- Plate under the seat of a one-person robot; it ties the plastic seat pan to two rails on the deck.
- Datum: seat centre line, y rearward from the front ends of the rails; mm.
- M8 frame bolts at x ±118, y 101 and 399.
- M5 pan screws at x ±118, y 40 and 330.
- The rails are 20 wide and 16 high, from y 0 to 412, and stand on a flat deck 330 wide.
- The backrest's support rises behind y 412, and its foot runs forward under the plate.
- The gap between seat and deck should not be open to fingers at the front and sides.
- Rider 100 kg, on a cushion and pan. Showers.
- 100 a year.

A flat sheet with three folded edges answers this list. I use 2 mm 5052-H32, cut by laser and bent, since 100 a year pay for no press tool.

The plate is 328 mm wide and 437 long, so it reaches 25 mm ahead of the rails. Front and sides fold down into skirts. Their edges lie 17 mm below the top face, and the deck is 18 mm below it, so a 1 mm gap remains: too small for a finger, yet the skirts of the empty seat stay off the deck. They also stiffen the sheet. The rear stays open for the backrest's support. The front corners are left open by 1.5 mm reliefs, so that the folds don't tear. That leaves 5 mm between the ends of the skirts, too little for a finger; reliefs of 4 mm would leave 8.5 mm, enough for a small one.

Four windows between the rails save about 0.18 kg. The sheet still has to span from rail to rail there, helped by the pan above it, so its give under a full rider is to be tested.

CAD program (FreeCAD, mm):

```python
"""Seat base. y = 0 lies 200 mm behind the front ends of the rails, z = 0 on the plate's top face."""

import math

import FreeCAD as App
import Part
from FreeCAD import Vector

HIP_FRONT, HIP_REAR = -200, 300
ROLL_SET = 92
CLEAR = {3: 3.4, 4: 4.5, 5: 5.5, 6: 6.6, 8: 9.0}
GAP = 2
MIDDLE_Y = (HIP_FRONT + HIP_REAR) / 2
FRAME_T = 14
FRAME_Y = (HIP_REAR - HIP_FRONT) / 2 - ROLL_SET - GAP  # from the middle to the outer faces of the two frames that take the M8 bolts
SEAT_BOLT_X = 118
BASE_T, BASE_BEND_R, BASE_SKIRT = 2, 2, 17
BASE_HALF, BASE_FROM, BASE_TO = 164, -225, 212
PAN_SCREWS = [(x, y) for x in (-SEAT_BOLT_X, SEAT_BOLT_X) for y in (-160, 130)]


def skirt_section(origin, out):
    """The bend and the skirt below it, from the plate's edge at origin towards out."""
    flat = BASE_T + BASE_BEND_R

    def at(u, z):
        return origin + out * u + Vector(0, 0, z)

    def bend(radius):
        k = radius * math.sqrt(0.5)
        return Part.Arc(at(0, radius - flat), at(k, k - flat), at(radius, -flat)).toShape()

    skirt = Part.makePolygon([at(flat, -flat), at(flat, -BASE_SKIRT), at(BASE_BEND_R, -BASE_SKIRT), at(BASE_BEND_R, -flat)])
    end = Part.makeLine(at(0, -BASE_T), at(0, 0))
    return Part.Face(Part.Wire([bend(flat), *skirt.Edges, bend(BASE_BEND_R), end]))


def both(x, *rest):
    return [(-x, *rest), (x, *rest)]


FRAME_MIDS = [MIDDLE_Y + way * (FRAME_Y - FRAME_T / 2) for way in (-1, 1)]
SEAT_BOLTS = [p for y in FRAME_MIDS for p in both(SEAT_BOLT_X, y)]


def rounded_cutter(x, y, width, length, radius):
    box = Part.makeBox(width, length, BASE_T + 2, Vector(x - width / 2, y - length / 2, -BASE_T - 1))
    upright = [e for e in box.Edges if e.BoundBox.ZLength > BASE_T + 1]
    return box.makeFillet(radius, upright)


def base_plate():
    flat = BASE_T + BASE_BEND_R
    plate = Part.makeBox(2 * (BASE_HALF - flat), BASE_TO - BASE_FROM - flat, BASE_T,
                         Vector(-BASE_HALF + flat, BASE_FROM + flat, -BASE_T))
    cutters = []
    for d, points in ((CLEAR[8], SEAT_BOLTS), (CLEAR[5], PAN_SCREWS)):
        for x, y in points:
            cutters.append(Part.makeCylinder(d / 2, BASE_T + 2, Vector(x, y, -BASE_T - 1)))
    for x, y in both(50, -135):  # under the rider's thighs
        cutters.append(rounded_cutter(x, y, 76, 130, 20))
    for x, y in both(50, 140):  # over the foot of the backrest's support
        cutters.append(rounded_cutter(x, y, 76, 100, 20))
    return plate.cut(cutters)


BASE_RELIEF = 1.5  # leaves 5 mm between the ends of the skirts, too little for a finger


def make_seat_base():
    flat = BASE_T + BASE_BEND_R
    front = skirt_section(Vector(-BASE_HALF + flat + BASE_RELIEF, BASE_FROM + flat, 0), Vector(0, -1, 0))
    skirts = [front.extrude(Vector(2 * (BASE_HALF - flat - BASE_RELIEF), 0, 0))]
    for s in (1, -1):
        side = skirt_section(Vector(s * (BASE_HALF - flat), BASE_FROM + flat + BASE_RELIEF, 0), Vector(s, 0, 0))
        skirts.append(side.extrude(Vector(0, BASE_TO - BASE_FROM - flat - BASE_RELIEF, 0)))
    return base_plate().multiFuse(skirts).removeSplitter()


result = make_seat_base()
Part.show(result)
```
